- Service cover for the connector box on a welding robot's base; behind it is a circuit board.
- The box front is flat, about 269 by 275 mm. Its window measures 192 by 129 mm.
- Four M5 threads lie on a rectangle of 210 by 147 mm, centred on the window.
- A soft seal round the window reaches out to 204 by 141 mm. The lid must press it down until it meets the metal outside it.
- Trailing hoses and gloves brush past, so nothing may stand proud or be sharp.
- Spatter and the odd knock from a tool. 400 a year.

A flat plate does this job: the box front is flat and the seal needs an even push. I cut it by laser from S235, which shrugs off spatter that would mark a plastic cover.

The size is 228 by 165 mm. That puts the edge 9 mm outside the screw centres and 12 mm outside the seal, so there is a metal landing all round.

Flush screws set the thickness. An M5 countersunk head goes 2.85 mm deep. In 4 mm sheet that leaves a little over 1 mm of straight hole under it, while in a 2.5 mm sheet the countersink would break through and leave a sharp edge.

The corners have a 2 mm radius. After drilling and countersinking, the lid is tumbled to take off the cut edge, then painted.

The part in build123d (millimetres):

```python
"""Box lid. Its underside, which meets the box, is on z = 0; y is the height above the floor, so the middle of the window is at (0, 195)."""

from collections import namedtuple
from math import radians, tan
from build123d import *

UPRIGHT = Plane.XY
CLEARANCE = {3: 3.4, 4: 4.5, 5: 5.5, 6: 6.6, 8: 9, 10: 11, 12: 13.5, 20: 22}
Holes = namedtuple("Holes", "kind d spots mouth end frame through pitch", defaults=[0])


def corners(width, height, centre=(0, 0)):
    return [(centre[0] + i * width / 2, centre[1] + j * height / 2) for i, j in ((1, 1), (-1, 1), (-1, -1), (1, -1))]


def countersunk(size, spots, mouth, end, frame=UPRIGHT):
    return Holes("sink", size, spots, mouth, end, frame, True)


SHEET, SHEET_CORNER = 4, 2
LID_SIZE, LID_MIDDLE, LID_LAP = (228, 165), (0, 195), 18
LID_SCREWS = corners(LID_SIZE[0] - LID_LAP, LID_SIZE[1] - LID_LAP, LID_MIDDLE)
LID_HOLES = {"screw": countersunk(5, LID_SCREWS, SHEET, 0)}


def level(z):
    return Plane.XY.offset(z)


def outline(plane, points, radius=0):
    with BuildSketch(plane) as sketch:
        with BuildLine():
            Polyline(*(points if area(points) > 0 else points[::-1]), close=True)
        make_face()
        if radius:
            fillet(sketch.vertices(), radius)
    return sketch.sketch


def area(points):
    return sum(a[0] * b[1] - b[0] * a[1] for a, b in zip(points, [*points[1:], points[0]])) / 2


def up(sketch, height, mode=Mode.ADD, taper=0):
    extrude(sketch, height, dir=(0, 0, 1), mode=mode, taper=taper)


def spun(points):
    """A solid of revolution about z, from radii and stations."""
    with BuildPart() as solid:
        revolve(outline(Plane.XZ, points), Axis.Z)
    return solid.part


def pilot_drill(holes):
    """The drill that opens a hole: its diameter, and its depth to the shoulder."""
    depth = abs(holes.end - holes.mouth)
    if holes.kind == "tap":
        return round(holes.d - holes.pitch + 0.01, 1), depth + (0 if holes.through else 3 * holes.pitch)
    if holes.kind == "ream":
        return round(holes.d - (0.2 if holes.d <= 13 else 0.5), 1), depth + (0 if holes.through else 1)
    return CLEARANCE[holes.d] if holes.kind == "sink" else holes.d, depth


def drill(table):
    """Sinks every hole of a table. Threads are plain, at their major diameter."""
    for holes in table.values():
        r, depth, (d, deep) = holes.d / 2, abs(holes.end - holes.mouth), pilot_drill(holes)
        if holes.kind == "sink":
            wall = [(2.24 * r, 0), (d / 2, 2.24 * r - d / 2), (d / 2, depth), (0, depth)]  # ISO 10642
        elif holes.kind == "notch":
            wall = [(r, 0), (0, depth)]
        elif deep > depth:
            wall = [(r, 0), (r, depth), (d / 2, depth), (d / 2, deep), (0, deep + d / 2 / tan(radians(70)))]
        else:
            wall = [(r, 0), (r, depth), (0, depth + r / tan(radians(59)) * (holes.kind == "drill" and not holes.through))]
        way = 1 if holes.end > holes.mouth else -1
        tool = spun([(x, holes.mouth + way * z) for x, z in [(0, 0), *wall]])
        add([holes.frame.location * Pos(*spot) * tool for spot in holes.spots], mode=Mode.SUBTRACT)


with BuildPart() as lid:
    up(outline(level(0), corners(*LID_SIZE, LID_MIDDLE), SHEET_CORNER), SHEET)
    drill(LID_HOLES)

result = lid.part
```
